Design the moving jaw of a small hobby vise; it is also the nut. Take x from its gripping face, backwards, and heights from the top of the bed.

The fixed jaw opposite is 35.5 mm wide and reaches from 22 to 29.3 mm. The screw is M8 × 1.25 at a height of 12 mm. With the jaws shut, its thread ends at x 45.6. The bed is 23 mm wide and ends in a half round at x 50.3. On it a T-rail runs from x 10.6 to 43.8, with a web 10 mm wide and a flange 15.5 wide between heights 3.5 and 6.2. Away from the middle, bed and flange grow thinner by 1 degree a face.

The jaw opens 25 mm. Its face may tip by 1.5 degrees at most while the work pushes it back with 350 N; rough use puts 1,180 N on the thread. Parts go together without fitting. We build 50,000 vises a year.

Tipping governs this part, because the work pushes nearly 14 mm above the screw. The block is 18 mm long and wraps the rail. Its lips catch under the flange in front and its soles bear on the bed behind, still about 11 mm apart at full opening. With 0.15 mm of play the face tips 0.8 degrees.

I die-cast it in A380 with the die opening along the screw. One broach then cuts slot and soles together, to the 1 degree of rail and bed, so nobody has to fit them. The slot has 0.2 mm of play at each side.

The M8 thread is tapped straight into the block. At 25 mm opening 8.6 mm of it is engaged, and 1,180 N shears it at only about 11 MPa.

The jaw matches the fixed one and reaches 12 mm forward of the block, with gussets behind its wide ends. A cored recess lightens the thick place under it.

The model, in FreeCAD:

```python
"""Sliding jaw."""

import FreeCAD as App
import Part
from FreeCAD import Vector
from math import degrees, radians, tan

DRAFT = 1  # degrees, on die-cast outsides
CORE_DRAFT = 3  # degrees, on cores
LEAN = tan(radians(DRAFT))
EDGE_R = 0.6
MARK_D, MARK_DEPTH, MARK_Y = 4, 0.2, 6.7  # ejector marks
BED_W = 23
JAW_W = 35.5
JAW_Z0 = 22
JAW_Z1 = 29.3
GUSSET_W, GUSSET_Z, GUSSET_LOW, GUSSET_TOP = 26.5, 18, 22.5, 29.2  # behind both jaws
GUSSET_LAP = 1  # how far the gussets reach into the jaws
RAIL_W = 15.5
RAIL_WEB = 10
RAIL_Z0 = 3.5
RAIL_Z1 = 6.2
SCREW_Z = 12
JAW_T, BLOCK_L, RAMP_L = 12, 18, 10.5
BLOCK_W, FOOT_Z, STEP_H, STEP_R = 19.8, 9.3, 1.5, 2.5
RAIL_PLAY = 0.15  # the lips' whole play between bed and flange
SIDE_PLAY, ROOF_PLAY = 0.2, 0.2
LIP_CHAMFER, SLOT_R = 0.5, 0.5  # clear the rail's fillets
SOLE_STOCK, SOLE_CHAMFER = 0.7, 1.2  # the soles are broached with the slot
NUT_SINK = 8.8
RECESS_X, RECESS_Z, RECESS_W, RECESS_H, RECESS_L = 10, 20.1, 14.5, 3.4, 9.5  # cores out the block under the jaw
THREAD_D = 8
SIDES = (1, -1)
X = Vector(1, 0, 0)


def symmetric(*half):
    """An outline from the corners of its right half, listed upward."""
    # a corner is (y, z) or, when rounded, (y, z, radius)
    return [*half, *[(-u, v, *r) for u, v, *r in reversed(half)]]


def section(corners, x, inset):
    """Start, end, centre, axis and angle of each corner of the outline at x, moved inward by inset."""
    found = []
    for i, (y, z, *r) in enumerate(corners):
        p = Vector(x, y, z)
        u = (p - Vector(x, *corners[i - 1][:2])).normalize()
        w = (Vector(x, *corners[(i + 1) % len(corners)][:2]) - p).normalize()
        m, n = X.cross(u), X.cross(w)  # inward normals
        p = p + (m + n) * (inset / (1 + m.dot(n)))
        axis, turn = u.cross(w), u.getAngle(w)
        if r:
            radius = (r[0] if axis.x > 0 else -r[0]) - inset  # negative in hollow corners
            reach = abs(radius) * tan(turn / 2)
            start = p - u * reach
            found.append((start, p + w * reach, start + m * radius, axis, turn))
        else:
            found.append((p, p, p, axis, turn))
    return found


def end_face(points):
    """The flat face within a section."""
    edges = []
    for i, (start, end, centre, axis, turn) in enumerate(points):
        edges.append(Part.LineSegment(points[i - 1][1], start).toShape())
        if start != end:
            middle = centre + App.Rotation(axis, degrees(turn / 2)).multVec(start - centre)
            edges.append(Part.Arc(start, middle, end).toShape())
    return Part.Face(Part.Wire(edges))


def prism(corners, x, length, draft=0):
    """A body along X that narrows by the draft, with conical round corners."""
    near = section(corners, x, 0)
    far = section(corners, x + length, abs(length) * tan(radians(draft)))
    faces = [end_face(near), end_face(far)]
    for i, (start, end, centre, axis, turn) in enumerate(near):
        before, far_before = near[i - 1][1], far[i - 1][1]
        far_start = far[i][0]
        faces.append(Part.Face(Part.makePolygon([before, start, far_start, far_before, before])))
        if start != end:
            faces.append(Part.LineSegment(start, far_start).toShape().revolve(centre, axis, degrees(turn)))
    return Part.Solid(Part.Shell(faces))


def t_slot():
    """Corners of the right half of the sliding jaw's slot. Soles and lips follow the draft of bed and flange, and keep the jaw from tipping."""
    def sole(y):
        return (y, RAIL_PLAY / 2 - y * LEAN)

    def lip(y):
        return (y, RAIL_Z0 - RAIL_PLAY / 2 + y * LEAN)

    web, flange, side, c = RAIL_WEB / 2 + SIDE_PLAY, RAIL_W / 2 + SIDE_PLAY, BED_W / 2 + 1, LIP_CHAMFER
    return [
        (side, -3), sole(side), sole(web + c), (web, c), (web, RAIL_Z0 - c), lip(web + c),
        (*lip(flange), SLOT_R), (flange, RAIL_Z1 + ROOF_PLAY, SLOT_R),
    ]


def jaw_recess():
    """A die-cast pocket: tapered from its mouth, with rounded corners and floor."""
    mouth = symmetric(
        (RECESS_W / 2, RECESS_Z - RECESS_H / 2, 1.5),
        (RECESS_W / 2, RECESS_Z + RECESS_H / 2, 1.5),
    )
    pocket = prism(mouth, RECESS_X, RECESS_L, CORE_DRAFT)
    floor = [e for e in pocket.Edges if e.CenterOfMass.x > RECESS_X + RECESS_L - 0.1]
    shell = pocket.makeFillet(EDGE_R, floor).Shells[0]
    if shell.Volume < 0:  # inside out
        shell.reverse()
    return Part.Solid(shell)


def gusset_hull(a, b, c, d):
    """The convex body between the gusset's corners and their mirror images."""
    right = [a, b, c, d]
    left = [(x, -y, z) for x, y, z in right]
    loops = [[right[i - 1], left[i - 1], left[i], right[i]] for i in range(4)]
    loops += [[right[0], right[1], right[3]], [right[1], right[2], right[3]]]
    loops += [[left[3], left[1], left[0]], [left[3], left[2], left[1]]]
    faces = [Part.Face(Part.makePolygon([Vector(*p) for p in [*loop, loop[0]]])) for loop in loops]
    return Part.Solid(Part.Shell(faces))


def is_blend(edge):
    """The long edges of the rounded step between foot and block."""
    return edge.Length > BLOCK_L / 2 and FOOT_Z < edge.CenterOfMass.z < FOOT_Z + 2 * STEP_H


machined = True

fall = RAMP_L * LEAN
gusset = [
    (JAW_T, BLOCK_W / 2, GUSSET_Z),
    (JAW_T - GUSSET_LAP, GUSSET_W / 2, GUSSET_LOW),
    (JAW_T - GUSSET_LAP, GUSSET_W / 2, GUSSET_TOP),
    (JAW_T + RAMP_L, BLOCK_W / 2 - fall, JAW_Z0 - fall),
]
block = symmetric(
    (BED_W / 2 - SOLE_CHAMFER, -SOLE_STOCK), (BED_W / 2, SOLE_CHAMFER - SOLE_STOCK), (BED_W / 2, FOOT_Z),
    (BLOCK_W / 2, FOOT_Z + STEP_H, STEP_R), (BLOCK_W / 2, JAW_Z0),
)
jaw = prism(block, JAW_T, BLOCK_L, DRAFT).fuse(gusset_hull(*gusset)).removeSplitter()
jaw = jaw.makeFillet(EDGE_R, [e for e in jaw.Edges if not is_blend(e)])

grip = prism(symmetric((JAW_W / 2, JAW_Z0), (JAW_W / 2, JAW_Z1)), JAW_T, -JAW_T, DRAFT)
grip = grip.makeFillet(EDGE_R, grip.Edges)
jaw = jaw.fuse(grip).removeSplitter().cut(jaw_recess())

end = Vector(JAW_T + BLOCK_L, 0, SCREW_Z)
for s in SIDES:
    jaw = jaw.cut(Part.makeCylinder(MARK_D / 2, MARK_DEPTH, end + Vector(0, s * MARK_Y, 0), -X))

if machined:
    jaw = jaw.cut(prism(symmetric(*t_slot()), JAW_T, BLOCK_L))
    jaw = jaw.cut(Part.makeCylinder(THREAD_D / 2, BLOCK_L, end, -X))  # M8 tapped hole
    jaw = jaw.cut(Part.makeCone(NUT_SINK / 2, 0, NUT_SINK / 2, end, -X))

result = max(jaw.removeSplitter().Solids, key=lambda s: s.Volume)  # leaves out the plug in the recess
Part.show(result)
```
